- Carries the drive of a robot's last axis through the hollow reducer of the axis before it.
- Datum: wrist centre, z along the shaft.
- Low end: bevel pinion, bore 6, from z = 68.5, held by a 2 mm cross pin at z = 74.5; its back meets a bearing 10 x 22 x 6 at z = 76.5 to 82.5. The pinion's teeth push at a mean radius of 6.8 mm, at z = 69.7.
- A lip seal for a 14 mm shaft at z = 84 to 87.
- Two bearings 12 x 21 x 5 at z = 88 and 103, inside the reducer's 21 mm bore, with a spacer between their inner rings. They go on from the high end.
- High end: belt pulley, bore 10, z = 123.5 to 130.5, with a key 3 x 3 x 6 and an M4 end screw.
- Torque 1.9 N m rated, 3.2 N m peak, reversing; the belt pulls about 200 N at z = 129.
- Runs in grease. 400 a year.

The 21 mm bore leaves room for a 12 mm shaft in thin bearings and no more. The weakest place is the 6 mm end with its pin hole. Its torsion modulus there is about 30 mm³, so 3.2 N m gives 3,200 / 30 = 107 MPa before the notch effect. The pinion's teeth bend it too, with 3,200 / 6.8 = 470 N at 4.8 mm from the hole. When the hole lies in line with that force, the bending modulus is only 9.2 mm³, and 470 x 4.8 / 9.2 gives 245 MPa at peak and 146 MPa at rated torque. The edge of the hole about doubles both. 42CrMo4, tempered as it is sold, bears some 500 MPa in reversed bending, so it carries the rated torque for life and needs no hardening that could bend a slim shaft. The peak, at 490 MPa, leaves no margin against fatigue, and with the torsion, doubled too, it comes to √(490² + 3 x 214²) = 614 MPa. That is below the yield point of 900 MPa, but hard starts bring it again and again, and the shaft could crack at the hole in time. So this end and the pinion's bore must grow from 6 to 7 mm. The moduli are then 17.3 mm³ in bending and 51 mm³ in torsion, and the same sum gives 340 MPa.

The shaft is 62 mm long and steps down both ways from a 14 mm collar at z = 82.5 to 88. The collar is the seal's track and the shoulder for the bearings on both sides. Beyond the 12 mm seats the shaft drops to 10 mm, so those bearings slide freely up to the shoulder at z = 109. From there they are pressed on, the first over 21 mm and the second over 6 mm. The belt bends that shoulder with 200 x 20 = 4,000 N mm, or 41 MPa.

It is turned from bar, keyseated and cross-drilled, and then its seats are ground. The end has an M4 thread for the pulley's screw.

The part in build123d (millimetres):

```python
"""Cross shaft."""

import math
from collections import namedtuple
from build123d import *

STOCK = 2.5
PLAY = 0.03
LEAD_IN = 0.5  # chamfer at the mouth of a fitted seat
EDGE_BREAK, CHAMFER_TIP = 0.4, 1  # on the cut edges that a hand meets; how far the chamfer mill's point runs below the face
SHIM = 0.5
GEAR_MODULE = 1
GEAR_TEETH = 104
PINION_TEETH = 15
SIDE_SHAFT_Y = GEAR_MODULE * (GEAR_TEETH + PINION_TEETH) / 2
Wave = namedtuple("Wave", "ring ring_pcd ring_screws ring_screw body body_pcd body_screws body_screw spigot hub journal bore hub_pcd hub_screws mouth")
WAVE_20 = Wave(90, 82, 12, 3, 72, 62, 12, 3, 44, 33, 30, 21, 25.5, 3, 20)  # axis 5
WAVE_20_Y = (83, 94, 101, 111)
Bearing = namedtuple("Bearing", "bore inner outside width")
BEARINGS = {6900: Bearing(10, 13.8, 22, 6), 6901: Bearing(12, 15.8, 24, 6), 6801: Bearing(12, 14.9, 21, 5),
            6806: Bearing(30, 33.5, 42, 7), 6812: Bearing(60, 66, 78, 10), 6813: Bearing(65, 71, 85, 10)}
FLOOR = Location()
WAYS = {"+X": (1, 0, 0), "-X": (-1, 0, 0), "+Y": (0, 1, 0), "-Y": (0, -1, 0), "+Z": (0, 0, 1), "-Z": (0, 0, -1)}
CUT = Mode.SUBTRACT


def facing(way, at=(0, 0, 0)):
    """The plane through a point that looks the given way."""
    return Plane(at, x_dir=(0, 1, 0) if "X" in way else (1, 0, 0), z_dir=WAYS[way])


def point(axis, level, at=(0, 0)):
    """A sketch's point at a level along an axis. Sketches across X are (y, z), across Y (x, z), across Z (x, y)."""
    return {"X": (level, *at), "Y": (at[0], level, at[1]), "Z": (*at, level)}[axis[-1]]


def outline(*corners):
    """A face from its corners (u, v) or (u, v, radius). A negative radius is a chamfer."""
    spots, arcs = [Vector(c[0], c[1]) for c in corners], []
    for k, corner in enumerate(corners):
        here, r = spots[k], corner[2] if len(corner) > 2 else 0
        back, ahead = (spots[k - 1] - here).normalized(), (spots[(k + 1) % len(spots)] - here).normalized()
        half = math.acos(max(-1, back.dot(ahead))) / 2
        reach = r / math.tan(half) if r > 0 else -r
        arcs.append((here + back * reach, here + (back + ahead).normalized() * (r / math.sin(half) - r) if r > 0 else None, here + ahead * reach))
    edges = []
    for (start, middle, end), following in zip(arcs, arcs[1:] + arcs[:1]):
        if middle is not None:
            edges.append(Edge.make_three_point_arc(start, middle, end))
        elif (end - start).length > 1e-6:
            edges.append(Edge.make_line(start, end))
        if (following[0] - end).length > 1e-6:
            edges.append(Edge.make_line(end, following[0]))
    return Face(Wire(edges))


def oblong(u, v, r=0):
    """A rectangle from u[0] to u[1] and v[0] to v[1] with round corners."""
    return outline((u[0], v[0], r), (u[1], v[0], r), (u[1], v[1], r), (u[0], v[1], r))


def plate(size, r=0, at=(0, 0)):
    return oblong((at[0] - size[0] / 2, at[0] + size[0] / 2), (at[1] - size[1] / 2, at[1] + size[1] / 2), r)


def across(axis, level):
    return {"X": Plane.YZ.offset(level), "Y": Plane.XZ.offset(-level), "Z": Plane.XY.offset(level)}[axis]


def round_ends(body, axis, edge):
    for end, r in zip((0, -1), edge):
        if r:
            fillet(body.faces().filter_by(getattr(Axis, axis)).sort_by(getattr(Axis, axis))[end].edges(), r)


def slab(axis, sketch, low, high, edge=(0, 0), to=None):
    """A sketch extruded along an axis from low to high, or lofted to a second one, with its low and its high edge rounded."""
    with BuildPart() as body:
        if to is None:
            extrude(across(axis, low) * sketch, high - low, dir=WAYS["+" + axis])
        else:
            loft([across(axis, low) * sketch, across(axis, high) * to], ruled=True)
        round_ends(body, axis, edge)
    return body.part


def turned(profile, way="+Z", at=(0, 0, 0)):
    """A profile of (radius, height) corners revolved about the way through a point."""
    plane = facing(way, at)
    with BuildPart() as body:
        revolve(Plane(at, x_dir=plane.x_dir, z_dir=-plane.y_dir) * outline(*profile), Axis(at, plane.z_dir))
    return body.part


Face_ = namedtuple("Face_", "name way level size r at depth", defaults=[(0, 0), STOCK + 1])  # a flat, within a rectangle with round corners
Seat = namedtuple("Seat", "name way mouth floor d at fit island", defaults=[[(0, 0)], False, 0])  # round and flat-bottomed; fit: H7, with a lead-in
Holes = namedtuple("Holes", "name way mouth depth d at kind frame sunk", defaults=["drill", FLOOR, False])  # kind: drill, tap, ream or counterbore; frame: of slanted holes; sunk: with a broken mouth
Rim = namedtuple("Rim", "name way level plans skip hole tool tip", defaults=[None, False, 10, CHAMFER_TIP])  # the broken edge of a face, round plans or inside holes; skip: where higher metal stands by; tool: across the chamfer mill
PITCH = {3: 0.5, 4: 0.7, 5: 0.8, 6: 1, 8: 1.25, 10: 1.5, 12: 1.75}
TAP_DRILL = {3: 2.5, 4: 3.3, 5: 4.2, 6: 5, 8: 6.8, 10: 8.5, 12: 10.2}


def point_angle(holes):
    return 180 if holes.kind == "counterbore" else 140


def drilled(holes):
    """The drill's diameter, and how deep its full diameter goes."""
    if holes.kind == "tap":
        return TAP_DRILL[holes.d], holes.depth + 2 * PITCH[holes.d]
    return (holes.d - 0.2, holes.depth + 1) if holes.kind == "ream" else (holes.d, holes.depth)


def rim_runs(rim):
    """A rim as runs of lines and arcs. The metal lies on their right, as the tool sees it."""
    runs, plane = [], across(rim.way[1], rim.level)
    for plan in rim.plans:
        for wire in Wire.combine((plan.outer_wire() - rim.skip).edges()) if rim.skip else [plan.outer_wire()]:
            run = (plane * wire).order_edges()
            on_the_right = run[0] @ 0.5 + (run[0] % 0.5).cross(Vector(WAYS[rim.way])) * EDGE_BREAK
            runs.append(run if (plane * plan).is_inside(on_the_right) != rim.hole else [edge.reversed() for edge in run[::-1]])
    return runs


def chamfer_along(edge, way, depth):
    """What a chamfer mill of 90 degrees sweeps beside a line or an arc."""
    start, up = edge @ 0, Vector(WAYS[way])
    left = up.cross(edge % 0)
    tip = start + left * (depth - EDGE_BREAK) - up * depth
    section = Face(Wire.make_polygon([tip, *[tip + (up + left * side) * (depth + EDGE_BREAK) for side in (-1, 1)]]))
    if edge.geom_type == GeomType.LINE:
        return Solid.extrude(section, edge @ 1 - start)
    return Solid.revolve(section, round(math.degrees(edge.length / edge.radius), 8), Axis(edge.arc_center, (start - edge.arc_center).cross(edge % 0)))


def cutters(feature):
    """The solids that a machined feature takes away."""
    axis, sign = feature.way[1], int(feature.way[0] + "1")
    if isinstance(feature, Rim):
        return [chamfer_along(edge, feature.way, feature.tip) for run in rim_runs(feature) for edge in run]
    if isinstance(feature, Face_):
        return [slab(axis, plate(feature.size, feature.r, feature.at), *sorted((feature.level, feature.level + sign * feature.depth)))]
    r = feature.d / 2
    if isinstance(feature, Seat):
        depth, inner = abs(feature.mouth - feature.floor), feature.island / 2
        rim = [(r, -LEAD_IN), (r + LEAD_IN, 0)] if feature.fit else [(r, 0)]
        profile = [(inner, -depth), (r, -depth), *rim, (inner, 0)]
    else:
        d, depth = drilled(feature)
        step = [(d / 2, -feature.depth), (r, -feature.depth)] if feature.kind in ("tap", "ream") else []
        rim = [(r, -EDGE_BREAK), (r + EDGE_BREAK, 0)] if feature.sunk else [(r, 0)]
        profile = [(0, -depth - d / 2 / math.tan(math.radians(point_angle(feature) / 2))), (d / 2, -depth), *step, *rim, (0, 0)]
    return [getattr(feature, "frame", FLOOR) * turned(profile, feature.way, point(axis, feature.mouth, at)) for at in feature.at]


CROSS_BEARING_Y = WAVE_20_Y[0] - SHIM - BEARINGS[6900].width
BEVEL_PINS = {20: (2, 15), 30: (3, 17)}  # teeth: cross pin, and its distance from the apex


def slip(d):
    return (d - PLAY) / 2


def journal_r(d):
    """The radius of a bearing's seat on a shaft."""
    return (d + (0.008 if d <= 10 else 0.011)) / 2


HUB_BEARINGS_Y, CROSS_SEAL = (WAVE_20_Y[0] + 5, WAVE_20_Y[3] - 8), (14, WAVE_20.mouth, 3)  # between cross shaft and wave generator 5
CROSS_SHAFT_Y, PINION_BORE, KEY_Y, KEY_FLOOR = (68.5, 130.5), 6, 126.7, 3.2
COLLAR_Y, JOURNAL_END_Y = (CROSS_BEARING_Y + BEARINGS[6900].width, HUB_BEARINGS_Y[0]), HUB_BEARINGS_Y[1] + BEARINGS[6801].width + 1
CROSS_SHAFT_PROFILE = [(0, CROSS_SHAFT_Y[0]), (slip(PINION_BORE), CROSS_SHAFT_Y[0], -0.4), (slip(PINION_BORE), CROSS_BEARING_Y + 0.2), (journal_r(10), CROSS_BEARING_Y + 0.2, -0.4), (journal_r(10), COLLAR_Y[0]),
                       (CROSS_SEAL[0] / 2, COLLAR_Y[0], -0.5), (CROSS_SEAL[0] / 2, COLLAR_Y[1], -0.4), (journal_r(12), COLLAR_Y[1]), (journal_r(12), JOURNAL_END_Y, -0.5), (journal_r(10), JOURNAL_END_Y),
                       (journal_r(10), CROSS_SHAFT_Y[1], -0.4), (0, CROSS_SHAFT_Y[1])]
CROSS_SHAFT_HOLES = [Holes("cross pin", "+X", 3.5, 7, BEVEL_PINS[20][0], [(0, SIDE_SHAFT_Y + BEVEL_PINS[20][1])], "ream"),
                     Face_("keyseat", "+X", KEY_FLOOR, (3, 6.2), 1.499, (0, KEY_Y), 3),
                     Holes("pulley screw", "+Z", CROSS_SHAFT_Y[1], 9.5, 4, [(0, 0)], "tap")]
blank = turned(CROSS_SHAFT_PROFILE)
features = CROSS_SHAFT_HOLES

with BuildPart() as piece:
    add(blank)
    for kind in (Face_, Seat, Holes, Rim):
        if cuts := [cutter for feature in features if isinstance(feature, kind) for cutter in cutters(feature)]:
            add(cuts, mode=CUT, clean=False)

result = piece.part
```
